- Carries a wafer robot's turret on its lift; cleanroom air, 15–35 °C; 300 a year.
- Millimetres from the turning axis, x right, y rearward, top face z 0.
- Above: reducer, body Ø74, flange Ø95, 12 M3 on Ø84 from 0°; tube, bore Ø118, flange Ø150, 8 M4 on Ø141 from 22.5°, 5 mm dowels at x ±70.5, y 0. A fan in the column draws air down out of the tube.
- Behind: plate, y 67.5–79.5, notched x ±36 down to z −20 with 4 mm corners, M6 at x ±46, ±70, z −10, 5 mm dowels at x ±58, z −10.
- Below: gussets, M5 at x ±55, y 8, 40; plug bracket, M4 at x −19, −9, y −58.5; protective earth, M4 at (4, −60); motor plate, M5 57.6 out at −45°, ±12 sideways, its 60 square motor rising 109.6 out.
- Ball nut at (−97, 32), entering from −x: Ø48 flange, 40 across flats, M5 on Ø38, seat z −6; Ø16 screw.
- Front y −77: chain carrier, M4 at x 20, z −5, −15. Right x 77: sensor vane, M3 at y −8, z −5, −15.
- Turn stop: radii 45–62, 68.5° to 160.5°, floor z −14.
- Fixed post: x below −108.5, y −28 to 6. Fixed panel: x below −79, y −122 to −28. Fixed lift motor, beside the shelf when the lift is down: 60 square, turned 45°, centre (−77, −76.2).
- Nut: 2000 N peak.

Reducer, tube and ball nut must sit true to each other, so one 20 mm plate of 6061-T6 carries all three, their seats milled in one set-up. It is anodised, but for the earth screw's seat, which is masked because the oxide insulates.

A tongue 64 mm wide runs back through the rear plate's notch. Two tube screws lie at y 65.1; without the tongue, only 0.4 mm of metal would stand behind their threads. The tongue's underside lies 2.5 mm higher than the shelf's. If they were level, the plate couldn't seat: the tongue would lie on the notch's floor with no play, and the 3.5 mm fillets at its root would run into the notch's 4 mm corners, which stand up to 2.1 mm high there. The step leaves 0.4 mm over the corners, and starts 1 mm ahead of the plate, so that its wall can't bear on them.

The front corners are cut at 45°, 75.7 mm from the axis. That still carries the Ø150 flange and leaves 3.9 mm to the turn motor at the right and 2.6 mm to the lift motor at the left.

An ear reaches out to the nut. Its 18 mm slot is open at the side, so the screw can come in with its nut on. The ear starts at y 8, 2 mm behind the post. Under the nut it is 14 mm thick: 2000 N × 20 mm / (52 × 14² / 6) gives 24 MPa at its root.

The stop's pocket leaves a 6 mm floor. The flanges of reducer and tube overhang its sides by 2.5 and 3 mm and so keep the stop in.

CAD program (build123d, mm):

```python
"""Carriage shelf. Seat of the turn reducer and the lift tube; the ear at -x takes the ball nut from the side.

Here z = 0 is the underside; the top face, the brief's z 0, is at z = 20.
"""

import math
from build123d import *

TURN_POSE = -45
FIT, PIN_GRIP = 0.04, 0.02  # added to the reducer's bore; taken off the reamer for a pressed pin
DOWEL_D, DOWEL_L, DOWEL_SUNK = 5, 16, 9  # ISO 2338
SHEET = 1.5
PITCH = {2: 0.4, 2.5: 0.45, 3: 0.5, 4: 0.7, 5: 0.8, 6: 1, 8: 1.25}
CLEAR = {2: 2.4, 2.5: 2.9, 3: 3.4, 4: 4.5, 5: 5.5, 6: 6.6, 8: 9}
HEAD_BORE = {3: 6.2, 4: 7.6, 5: 9.5, 6: 11}


def polar(radius, angles, about=(0, 0)):
    return [(about[0] + radius * math.cos(math.radians(a)), about[1] + radius * math.sin(math.radians(a))) for a in angles]


def circle_of(pcd, count, start=0, about=(0, 0)):
    return polar(pcd / 2, [start + 360 * k / count for k in range(count)], about)


def grid(xs, ys):
    return [(x, y) for x in xs for y in ys]


def both(*sizes):
    return [side * size for size in sizes for side in (-1, 1)]


WIDTH = 250
HALF = WIDTH / 2
INSIDE = HALF - SHEET
UPRIGHT_T = 16
UPRIGHT_Y = INSIDE - UPRIGHT_T
TURN_GEAR = dict(od=95, flange=8, pcd=84, body=74, depth=25.5, face=19, end=-31.5, bore=21, shaft=26, pilot=31,
                 out_d=62, out_pcd=46, out_n=8, out_m=4, in_d=34, in_pcd=27.5)


def flange_holes(gear):
    return circle_of(gear["pcd"], 12)


RAIL_X = 55
BLOCK_H = 28
SCREW_AT = (-97, 32)
SCREW_D = 16
NUT_D = 28
NUT_FLATS = 40
NUT_SINK = 6
NUT_HOLES = circle_of(38, 4, 45)
MOTOR_PLATE_T = 6
LIMIT_Y = -19
BACK_T = 12
BACK_NOTCH = 72
BACK_Y = UPRIGHT_Y - BLOCK_H - BACK_T
SHELF_Z, SHELF_T, SHELF_HALF, SHELF_CORNER, EAR_X, EAR_Y = 84, 20, 77, 47, -118, 8
SEAT_Z = SHELF_Z + SHELF_T
TONGUE_RISE = 2.5  # of the tongue's underside, over the floor and round corners of the back's notch
SHELF_SCREWS = grid(both(46, 70), [SHELF_Z + SHELF_T / 2])
SHELF_DOWELS = grid(both(58), [SHELF_Z + SHELF_T / 2])
SHELF_VENT_D, SHELF_VENTS = 9, polar(53, [45, 190, 210, 345])
VANE_SCREWS = grid([11], [5, SHELF_T - 5])
GUSSET_TOP_Y = [8, 40]
TUBE_PCD = 141
TUBE_SCREWS, TUBE_DOWELS = circle_of(TUBE_PCD, 8, 22.5), circle_of(TUBE_PCD, 2)
TURN_CENTRES = 109.6
TURN_BELT_ANGLE = -45
TURN_SLOTS = grid([52], both(12))
STOP_TRACK = (45, 62)
STOP_DEPTH = 14
STOP_CORNER = 3.5
STOP_TOOTH_ARC = 9
STOP_ARC = 50
BUMPER_ARC = 21
STOP_ENDS = (STOP_TOOTH_ARC / 2 - STOP_ARC, STOP_TOOTH_ARC / 2)
BULKHEAD_Y = -50
BULKHEAD_X = (-24, 38)
BULKHEAD_SCREWS = grid([BULKHEAD_X[0] + x for x in (5, 15)], [BULKHEAD_Y - 8.5])
PANEL_X = -80.5
CHAIN_R = 38
CHAIN_OUTSIDE = (19, 33)
CHAIN_HALF = CHAIN_R + CHAIN_OUTSIDE[0] / 2
CHAIN_X = PANEL_X + SHEET + CHAIN_HALF
CARRIER_T = 8
CARRIER_X = CHAIN_X + CHAIN_HALF + CARRIER_T / 2
CARRIER_SCREWS = grid([CARRIER_X], [SHELF_Z + 5, SEAT_Z - 5])
CARRIAGE_EARTH = (4, -60)
UP = (0, 0, 0)
DOWN = (180, 0, 0)
FRONT = (90, 0, 0)
REAR = (-90, 0, 0)
RIGHT = (0, 90, 0)
ON = (Align.CENTER, Align.CENTER, Align.MIN)
UNDER = (Align.CENTER, Align.CENTER, Align.MAX)
CUT = Mode.SUBTRACT


def spots(points, level, way=UP):
    """Places on the face at level that looks that way; points are its two other coordinates."""
    axis = 2 if way in (UP, DOWN) else 1 if way in (FRONT, REAR) else 0
    return [Location((*p[:axis], level, *p[axis:]), way) for p in points]


def on(frames, places):
    return [frame * place for frame in frames for place in places]


def drill(places, d, depth, point=False):
    with Locations(*places):
        Cylinder(d / 2, depth, align=UNDER, mode=CUT)
        if point:
            with Locations((0, 0, -depth)):
                Cone(0, d / 2, 0.3 * d, align=UNDER, mode=CUT)


def tap(places, m, depth):
    """A blind thread, its core drilled two pitches further."""
    drill(places, m - PITCH[m], depth + 2 * PITCH[m], point=True)
    drill(places, m, depth)


def counterbore(places, m, sink, depth):
    drill(places, CLEAR[m], depth)
    drill(places, HEAD_BORE[m], sink)


def dowel_seat(places, d=DOWEL_D, length=DOWEL_L, sunk=DOWEL_SUNK):
    """Reamed for the pressed end of a dowel."""
    drill(places, d - PIN_GRIP, sunk + 1, point=True)


def layer(sketch, z0, z1, mode=Mode.ADD):
    extrude(Pos(0, 0, z0) * sketch, z1 - z0, dir=(0, 0, 1), mode=mode)


def disc(d, z0, z1, mode=Mode.ADD, at=(0, 0)):
    with Locations((*at, z0)):
        Cylinder(d / 2, z1 - z0, align=ON, mode=mode)


def lead_in(builder, size, *circles):
    """Chamfers the circular edges given as (diameter, height)."""
    chamfer([e for e in builder.edges().filter_by(GeomType.CIRCLE)
             if any(abs(2 * e.radius - d) < 0.01 and abs(e.arc_center.Z - z) < 0.01 for d, z in circles)], size)


def panel(xs, ys, radius):
    with BuildSketch() as shape:
        with Locations((sum(xs) / 2, sum(ys) / 2)):
            RectangleRounded(xs[1] - xs[0], ys[1] - ys[0], radius)
    return shape.sketch


def slots(points, width, travel, angle=0):
    with BuildSketch() as shape:
        with Locations(*points):
            SlotCenterToCenter(travel, width, rotation=angle)
    return shape.sketch


def sector(radii, angles, corner):
    """Part of a ring round the origin, with round corners."""
    (a, b, c), (d, e, f) = (polar(radius, (angles[0], sum(angles) / 2, angles[1])) for radius in radii)
    with BuildSketch() as shape:
        with BuildLine():
            Line(a, d)
            ThreePointArc(d, e, f)
            Line(f, c)
            ThreePointArc(c, b, a)
        make_face()
        fillet(shape.vertices(), corner)
    return shape.sketch


def at(point, z, angle=0):
    return Pos(*point, z) * Rot(0, 0, angle)


def rise(z, angle=0):
    return at((0, 0), z, angle)


SCREW = at(SCREW_AT, 0)
VANE = at((SHELF_HALF, LIMIT_Y), 0)  # from the shelf
TURN_DRIVE = rise(0, TURN_BELT_ANGLE) * at((TURN_CENTRES, 0), -MOTOR_PLATE_T, 180)  # underside of the turn motor's plate, from the shelf


def stop_pocket():
    return sector(STOP_TRACK, [TURN_POSE + 180 + end + pad for end, pad in zip(STOP_ENDS, both(BUMPER_ARC))], STOP_CORNER)


half, flat, tongue = SHELF_HALF, SHELF_HALF - SHELF_CORNER, BACK_NOTCH / 2 - 4
x, y = SCREW_AT
with BuildPart() as shelf:
    with BuildSketch() as outline:
        Polygon((-flat, -half), (flat, -half), (half, -flat), (half, BACK_Y), (tongue, BACK_Y), (tongue, BACK_Y + BACK_T),
                (-tongue, BACK_Y + BACK_T), (-tongue, BACK_Y), (EAR_X, BACK_Y), (EAR_X, EAR_Y), (-half, EAR_Y), (-half, -flat), align=None)
        fillet(outline.vertices(), 3.5)
    extrude(amount=SHELF_T)
    layer(panel(both(BACK_NOTCH / 2 + 4), (BACK_Y - 1, BACK_Y + 2 * BACK_T), 4), 0, TONGUE_RISE, CUT)  # starts ahead of the back, clear of its seat
    disc(TURN_GEAR["body"] + FIT, 0, SHELF_T, CUT)
    lead_in(shelf, 0.5, (TURN_GEAR["body"] + FIT, SHELF_T))
    layer(slots([(x - NUT_FLATS / 2, y)], SCREW_D + 2, NUT_FLATS), 0, SHELF_T, CUT)
    layer(panel((2 * EAR_X, x + NUT_FLATS / 2 + 1), (y - NUT_D, y + NUT_D), 5), SHELF_T - NUT_SINK, SHELF_T, CUT)
    drill(on([SCREW], spots(NUT_HOLES, SHELF_T)), 5, SHELF_T)
    tap(spots(flange_holes(TURN_GEAR), SHELF_T), 3, 9)
    tap(spots(TUBE_SCREWS, SHELF_T), 4, 10)
    layer(stop_pocket(), SHELF_T - STOP_DEPTH, SHELF_T, CUT)
    tap(spots([CARRIAGE_EARTH, *BULKHEAD_SCREWS], 0, DOWN), 4, 9)
    counterbore(spots(grid(both(RAIL_X), GUSSET_TOP_Y), SHELF_T), 5, 5.5, SHELF_T)
    tap(spots([(x, z - SHELF_Z) for x, z in SHELF_SCREWS], BACK_Y, REAR), 6, 16)
    tap(on([TURN_DRIVE], spots(TURN_SLOTS, MOTOR_PLATE_T, DOWN)), 5, 11)
    tap(spots([(x, z - SHELF_Z) for x, z in CARRIER_SCREWS], -half, FRONT), 4, 11)
    tap(on([VANE], spots(VANE_SCREWS, 0, RIGHT)), 3, 8)
    dowel_seat(spots(TUBE_DOWELS, SHELF_T) + spots([(x, z - SHELF_Z) for x, z in SHELF_DOWELS], BACK_Y, REAR))
    drill(spots(SHELF_VENTS, SHELF_T), SHELF_VENT_D, SHELF_T)  # the column's fan draws air down out of the tube through these

result = shelf.part
```
